Design the plate that carries a small belt platform and sets its height under a food cutter.

It is clamped to a flat vertical face, 20 mm wide and 70 mm high, by two M8 bolts, one 46 mm above the other. Take the upper bolt as datum. In the normal setting the underside of the platform's bracket lies 54 mm above it; the bracket is flat there and 76 mm wide. The operator must be able to set the platform up to 6 mm higher and 24 mm lower. The upper limit has to be a positive stop, as the platform would otherwise hit the cutter.

The platform's load is up to 100 N downward, 110 mm in front of the clamping face, repeated 100 times a minute. The parts are washed daily. 150 a year.

The setting needs 30 mm of travel on two bolts, so the plate has two vertical slots, 9 mm wide, in line. The upper one is 38 mm long: an M8 bolt has just 30 mm of travel in it, 6 one way and 24 the other. Its lower end is the stop that keeps the platform off the cutter, even with both bolts loose. The lower slot is 82 mm long, and an 8 mm web parts the two.

I use 8 mm 304 stainless, laser-cut with its slots; it needs no folding. The plate is 70 mm wide and 150 mm high, with a neck 28 mm wide and 18 mm high on top that is welded to the bracket.

The neck is the weakest section. The load acts 106 mm from the plate's middle, so 10.6 N m bends 28 × 8 mm with about 35 MPa. Beside a slot it is less than half of that.

CAD program (FreeCAD, mm):

```python
"""Upright, drawn lying flat: y points up from the middle of the plate's lower edge.

In the normal setting the upper bolt is at y = 114. LIFT_TOP, UPRIGHT_Z, UPRIGHT_SLOTS
and BRACKET_Z are heights above the floor, where that bolt is at 511.
"""

import FreeCAD as App
import Part
from FreeCAD import Vector

CLEAR = {4: 4.5, 5: 5.5, 6: 6.6, 8: 9, 10: 11, 12: 13}
LIFT_H = 26
LIFT_TOP = 595
BRACKET_T = 4
UPRIGHT_W = 70
UPRIGHT_Z = (397, 547)
UPRIGHT_SLOTS = [(411, 493), (501, 539)]
BRACKET_Z = LIFT_TOP - LIFT_H - BRACKET_T
RAIL_T = 8


def span(pair):
    return pair[1] - pair[0]


half, neck = UPRIGHT_W / 2, 14
side = [(half, 0), (half, span(UPRIGHT_Z)), (neck, span(UPRIGHT_Z)), (neck, BRACKET_Z - UPRIGHT_Z[0])]
outline = [Vector(x, y, 0) for x, y in side + [(-x, z) for x, z in side[::-1]]]
upright = Part.Face(Part.makePolygon(outline + outline[:1])).extrude(Vector(0, 0, RAIL_T))

r = CLEAR[8] / 2
for slot in UPRIGHT_SLOTS:  # the web between them stops the platform short of the cutter
    low = slot[0] - UPRIGHT_Z[0] + r
    high = slot[1] - UPRIGHT_Z[0] - r
    edges = [
        Part.LineSegment(Vector(r, low, 0), Vector(r, high, 0)),
        Part.Arc(Vector(r, high, 0), Vector(0, high + r, 0), Vector(-r, high, 0)),
        Part.LineSegment(Vector(-r, high, 0), Vector(-r, low, 0)),
        Part.Arc(Vector(-r, low, 0), Vector(0, low - r, 0), Vector(r, low, 0)),
    ]
    wire = Part.Wire([edge.toShape() for edge in edges])
    upright = upright.cut(Part.Face(wire).extrude(Vector(0, 0, RAIL_T)))

result = upright
Part.show(result)
```
